One end of a linear axis rests on a 400 mm long, 300 mm wide frame pad. We need the foot between pad and beam, 200 a year.

Measure from the middle of the foot's top edge at its inboard end, x toward the axis's end. The beam is a steel tube 200 mm wide, centred on y 0 and welded along both sides; the welds reach y ±105. M12 frame bolts with 24 mm washers stand at y ±120, x 30, 95, 160, 240, 305 and 370, but may be 8 mm out along x. The pad isn't level, so the foot must allow jacking at several points.

While the underside is machined, two M8 studs hold the frame through the foot at x 72, y 2 and −38. Their heads, 13 mm across and 8 high, must lie clear of the cutter.

Loads are a 165 kg carriage and, in an overrun, 14 kN along x.

A flat S235 plate, 400 x 270 x 20, does this job: it welds to the tube, and a laser cuts the outline without tooling.

The 270 mm width leaves a 35 mm ledge beside the beam. A washer at y 120 then clears the weld by 3 mm and stays 3 mm inside the edge. The bolt slots are 14 x 30 with their length along x, so an M12 bolt can sit 9 mm off centre. They are milled.

Levelling screws go midway between neighbouring slots, five a side, where 12 mm or more of steel remains between hole and slot. The 20 mm thickness gives their M10 threads two diameters.

Two 9 mm holes pass the clamping studs. Counterbores of 15 x 9 in the underside hold the heads 1 mm inside the sole, so the face mill passes over them. The sole is faced after welding, because the heat pulls the plate out of flat.

CAD program (OpenSCAD, mm):

```openscad
// Long foot.

$fn = 96;
eps = 0.01;

// Evenly spaced places along a line.
function row(first, pitch, count) = [for (k = [0 : count - 1]) first + k * pitch];

LENGTH = 1500;
FOOT_W = 270;
FOOT_T = 20;
FOOT_R = 2;
LONG_FOOT_L = 400;
LONG_FOOT_X = LENGTH - LONG_FOOT_L;
SLOT_L = 30;
SLOT_W = 14;
SLOT_Y = 120;
SLOT_END = 30;
LONG_SLOT_PITCH = 65;
LONG_FOOT_SLOTS = concat(
    row(SLOT_END, LONG_SLOT_PITCH, 3),
    row(LONG_FOOT_L - SLOT_END - 2 * LONG_SLOT_PITCH, LONG_SLOT_PITCH, 3)
);
LEVEL_M = 10;  // thread
STOP_X = [12, 1172];
STOP_Y = -18;
STOP_PITCH = 40;
STOP_SCREWS = [for (x = STOP_X, side = [-1, 1]) [x, STOP_Y + side * STOP_PITCH / 2]];
DRAIN_D = 9;  // through the tube's floor and the foot, below the screws that hold each end stop on the beam's top: they take the machining studs and drain the coolant
DRAIN_CBORE_D = 15;  // sinks the studs' heads under the feet's soles while these are faced
DRAIN_CBORE_H = 9;

// A levelling screw's place midway between each two slots, on both ledges.
function level_holes(slots) = [
    for (side = [-1, 1], i = [0 : len(slots) - 2])
        [(slots[i] + slots[i + 1]) / 2, side * SLOT_Y]
];

// The beam's drain holes that lie over a foot.
function drain_holes(start, length) = [
    for (p = STOP_SCREWS)
        if (start < p[0] && p[0] < start + length) [p[0] - start, p[1]]
];

module slot() {
    hull()
        for (side = [-1, 1])
            translate([side * (SLOT_L - SLOT_W) / 2, 0])
                circle(d = SLOT_W);
}

module foot(start, length, slots) {
    difference() {
        translate([0, 0, -FOOT_T])
            linear_extrude(FOOT_T)
                difference() {
                    offset(r = FOOT_R)
                        offset(delta = -FOOT_R)
                            translate([0, -FOOT_W / 2])
                                square([length, FOOT_W]);
                    for (side = [-1, 1], x = slots)
                        translate([x, side * SLOT_Y])
                            slot();
                }

        for (p = level_holes(slots))
            translate([p[0], p[1], -FOOT_T - eps])
                cylinder(d = LEVEL_M, h = FOOT_T + 2 * eps);

        for (p = drain_holes(start, length))
            translate([p[0], p[1], -FOOT_T - eps]) {
                cylinder(d = DRAIN_D, h = FOOT_T + 2 * eps);
                cylinder(d = DRAIN_CBORE_D, h = DRAIN_CBORE_H + eps);
            }
    }
}

foot(LONG_FOOT_X, LONG_FOOT_L, LONG_FOOT_SLOTS);
```
